Inside the hollow top of a welding table, two lengthwise ribs hold the work plate flat. Measure from mid-length and the lower edge.
- Work plate: underside 142.87 mm up, 9.53 mm thick, with slots 38.5 x 9.93 mm at x 0 and ±304.8. It is drawn down on to the rib, and nothing may stand above its face.
- Cross ribs: 9.53 mm thick, at the same three x positions, each slotted from above down to 71.2 mm.
- End plates: inner faces at x ±600.07, 9.53 mm thick, with slots 9.93 x 25.8 mm centred 22.2 and 120.6 mm up.
- Leg mounts: 9.53 mm thick, let into the lower edge at x ±454.8 over 252 mm.
- A hand must reach from cell to cell.
- 4.45 kN may stand on the rib midway between two cross ribs.
- Make 800 a year.

The upper edge sets the flatness of the work plate, so it has to be straight without machining. A laser cuts it that way in 9.53 mm S355.

Four windows, 241 x 89 mm with 25 mm corners, let a hand through. The 26.9 mm strip above a window carries the load as a beam fixed at both ends: 4.45 kN x 241 mm / 8 = 0.13 kNm, or about 116 MPa.

Three slots, cut 71.6 mm up from the lower edge, take the cross ribs. They leave 0.4 mm between the slot ends, so neither rib holds the other off the plate.

Tabs at the crossings rise 8.73 mm and stop 0.8 mm under the work face. Two tabs at each end pass through the end plates and are forked for a plug weld. Two recesses in the lower edge, 254 mm wide and 9.53 mm deep, take the leg mounts flush.

CAD program (CadQuery, mm):

```python
"""Long rib."""

import cadquery as cq

PLATE = 9.53
PLAY = 0.2  # a side, between laser-cut faces
SIDES = (-1, 1)
LENGTH = 1219.2
DEPTH = 152.4
PITCH = 50.8
WEB = DEPTH - PLATE
SLOT = PLATE + 2 * PLAY
CELL_X = 6 * PITCH
RIBS_X = (-CELL_X, 0, CELL_X)
TOP_TAB = 38.1
TAB_SINK = 0.8
RIB_TAB, RIB_TAB_NOTCH = 25.4, 6.35
RIB_TAB_AT = (PLATE + RIB_TAB / 2, WEB - PLATE - RIB_TAB / 2)
WINDOW_H, WINDOW_POST, WINDOW_R = 89, 63.5, 25  # hand holes in the ribs
MOUNT_L = CELL_X - 1.5 * PLATE
MOUNT_X = LENGTH / 2 - PLATE - MOUNT_L / 2
RECESS_X = 254
length = LENGTH
cell = CELL_X
crossings = RIBS_X
mount = MOUNT_X
recess = RECESS_X
halving = 0

windows = (
    cq.Workplane("XY", origin=(0, WEB / 2, 0))
    .rarray(cell, 1, len(crossings) + 1, 1)
    .rect(cell - WINDOW_POST, WINDOW_H)
    .extrude(PLATE)
    .edges("|Z")
    .fillet(WINDOW_R)
)

rib = (
    cq.Workplane("XY")
    .pushPoints([(0, WEB / 2)])
    .rect(length - 2 * PLATE, WEB)
    .extrude(PLATE)
    .pushPoints([(s * (length - PLATE) / 2, y) for s in SIDES for y in RIB_TAB_AT])
    .rect(PLATE, RIB_TAB)
    .extrude(PLATE)
    .pushPoints([(s * length / 2, y) for s in SIDES for y in RIB_TAB_AT])  # forked for a plug weld
    .rect(2 * RIB_TAB_NOTCH, PLATE)
    .cutBlind(PLATE)
    .pushPoints([(x, WEB + (PLATE - TAB_SINK) / 2) for x in crossings])
    .rect(TOP_TAB, PLATE - TAB_SINK)
    .extrude(PLATE)
    .pushPoints([(x, halving) for x in crossings])
    .rect(SLOT, WEB + 2 * PLAY)
    .cutBlind(PLATE)
    .pushPoints([(-mount, PLATE / 2), (mount, PLATE / 2)])
    .rect(recess, PLATE)
    .cutBlind(PLATE)
    .cut(windows)
)

result = rib
```
